- Carries one gearmotor on the side wall of a small tracked robot, and slides to tension the track.
- Datum: the drive axle, on the gearbox's face. x runs to the tail, y up, z outward.
- Gearbox: 32 mm body, four M3 threads on a 26 mm circle at 45°. A bearing housing reaches in from outside with an 18 mm collar, 2.7 mm long.
- Wall screws: two M5 at x 60, y ±18, and two M3 at x -12, y ±22. They stand on 1 mm spacers.
- Travel: 4 mm forward and 15 mm back.
- A foam seal 54 mm high lies behind it, from x -26 to 68.
- The wheel's inner face is at z 8.1, its teeth reach 51 mm from the axle, and a cover on the wall begins at x 100.
- The fitter pushes it forward by hand.
- Load: 2 N m peak motor torque, and kerb shocks estimated at 350 N.
- Outdoors, wet and gritty. 200 a year.

The motor's position, the seal and the adjustment all lie in one plane, so a flat plate does the job. I laser-cut it from 3 mm 5052, which needs no tooling, and powder-coat it against the wet.

The collar passes an 18.2 mm hole, and 3 mm of thickness holds its 2.7 mm length. Powder 0.06 to 0.1 mm thick on the hole's wall would leave the collar 0.08 mm of play or none, so the hole must be plugged while the plate is coated. The wall screws get slots 19 mm long between centres, the sum of both travels. They are set 5.5 mm forward of the screws, because the plate moves further back than forward. The front slots would reach x -28.7, beyond the plate's nose at -26, so they run out through its cut corners.

A height of 58 mm covers the seal with 2 mm to spare above and below. At x 79 the plate bends outward into a tab 15 mm high, which the fitter pushes. It stands clear behind the wheel's teeth, and with the plate fully back its rear face is at 97, short of the cover.

The model, in CadQuery:

```python
"""Motor plate. Carries the gearmotor and slides on four spacers; pushed forward by its tab, it tensions the track. Origin on the axle, x to the tail."""

import math
import cadquery as cq

PLATE = 3
M3_CLEAR = 3.4
MOTOR_PCD = 26
PLATE_H, TAB_FROM_AXLE, TAB_H, TAB_BEVEL = 58, 79, 15, 7
TAB_HOLE, TAB_HOLES, TAB_HOLE_H = 3.5, 34, 8.7
PLATE_NOSE, PLATE_BEVEL = 26, 11
PLATE_SCREWS, PLATE_SLOT = [(60, 18), (60, -18)], 5.5  # M5, behind the axle and clear of the wheel's teeth
KEEPER_SCREWS = [(-12, 22), (-12, -22)]  # M3, ahead of the axle; the key reaches them through the wheel's spiral slots
TIGHTEN, SLACKEN = 4, 15  # the plate's travel; slack, the track lifts over the teeth
HOUSING_COLLAR = (18, 2.7)


def polar(radius, degrees):
    return radius * math.cos(math.radians(degrees)), radius * math.sin(math.radians(degrees))


def circle_of(pcd, count, start=0):
    return [polar(pcd / 2, start + 360 * k / count) for k in range(count)]


MOTOR_HOLES = circle_of(MOTOR_PCD, 4, 45)


def plate_holes():
    """The keepers' slots run out at the plate's nose."""
    holes = (
        cq.Workplane("XY")
        .circle(HOUSING_COLLAR[0] / 2 + 0.1)
        .pushPoints(MOTOR_HOLES)
        .circle(M3_CLEAR / 2)
    )
    for screws, width in ((PLATE_SCREWS, PLATE_SLOT), (KEEPER_SCREWS, M3_CLEAR)):
        holes = holes.pushPoints([(x + (TIGHTEN - SLACKEN) / 2, y) for x, y in screws]).slot2D(
            TIGHTEN + SLACKEN + width, width
        )
    return holes.extrude(PLATE)


tab_back = TAB_FROM_AXLE + PLATE
plate = (
    cq.Workplane("XZ")
    .moveTo(-PLATE_NOSE, 0)
    .lineTo(tab_back - 2 * PLATE, 0)
    .tangentArcPoint((tab_back, 2 * PLATE), relative=False)
    .lineTo(tab_back, TAB_H)
    .lineTo(TAB_FROM_AXLE, TAB_H)
    .lineTo(TAB_FROM_AXLE, 2 * PLATE)
    .tangentArcPoint((TAB_FROM_AXLE - PLATE, PLATE), relative=False)
    .lineTo(-PLATE_NOSE, PLATE)
    .close()
    .extrude(PLATE_H / 2, both=True)
)
plate = plate.edges("|Z").edges("<X").chamfer(PLATE_BEVEL)
plate = plate.edges("|X").edges(">Z").chamfer(TAB_BEVEL)
plate = plate.cut(plate_holes())

tab_holes = (
    cq.Workplane("YZ", origin=(TAB_FROM_AXLE, 0, 0))
    .pushPoints([(s * TAB_HOLES / 2, TAB_HOLE_H) for s in (-1, 1)])
    .circle(TAB_HOLE / 2)
    .extrude(PLATE)
)

result = plate.cut(tab_holes)
```
